When a pool robot is lifted out, the water in its tray must run out through the floor. While it works, the same holes must stay shut, or the pump draws water past the proper inlets. One valve covers one group of holes.

Datum: the floor's underside, at the centre of the group.
- Eight holes of 5 mm lie on a 19 mm circle round a 4 mm centre hole, which is for fastening the valve.
- The floor is 2.5 mm thick, with 0.2 mm of mesh on top.
- Working suction inside is up to 5 kPa. On lifting, about 100 mm of water stands above the floor.
- The pool's floor is 9 mm below.
- It is fitted by hand, without screws or glue, and has to last in chlorinated water.
- Yearly need: 40,000.

Suction should close the holes and the weight of water should open them, so the valve is a soft umbrella under the floor. Silicone stands the chlorine and stays supple, and it is pressed in one piece with its fastening.

The disc is 34 mm across. The holes reach out to 12 mm from the centre, so 5 mm of rim seals beyond them. It thins from 2.2 mm in the middle to 0.8 mm at the edge: the edge lifts under a little water, while the middle stays put. It takes 2.2 mm of the 9 mm under the floor.

A 3.9 mm stem passes the centre hole. Above floor and mesh, at 2.7 mm, it has a bead of 5.3 mm that holds the valve. The tapered tail beyond is for the fingers to pull until the bead pops through. It ends 20 mm above the bead's underside, so that 15.6 mm of it stands above the mesh when the cone over the bead jams in the 4 mm hole. A tail that ended at 8 mm would leave the fingers only 3.6 mm. The same softness lets the bead strip out of the mould.

The part in CadQuery (millimetres):

```python
"""Drain valve. An umbrella under the floor (z = 0); its stem is pulled through until the bead holds."""

import cadquery as cq

WALL = 2.5
DRAIN_D = 34
STEM_D = 4
MESH_T = 0.2

r, over = STEM_D / 2 - 0.05, WALL + MESH_T
valve = (
    cq.Workplane("XZ")
    .polyline([(0, -2.2), (5, -2), (DRAIN_D / 2, -0.8), (DRAIN_D / 2, 0), (r, 0), (r, over), (r + 0.7, over), (r + 0.7, over + 0.6), (1.2, over + 3), (1.1, over + 20), (0, over + 20)])
    .close()
    .revolve(360, (0, 0), (0, 1))
)

result = valve
```
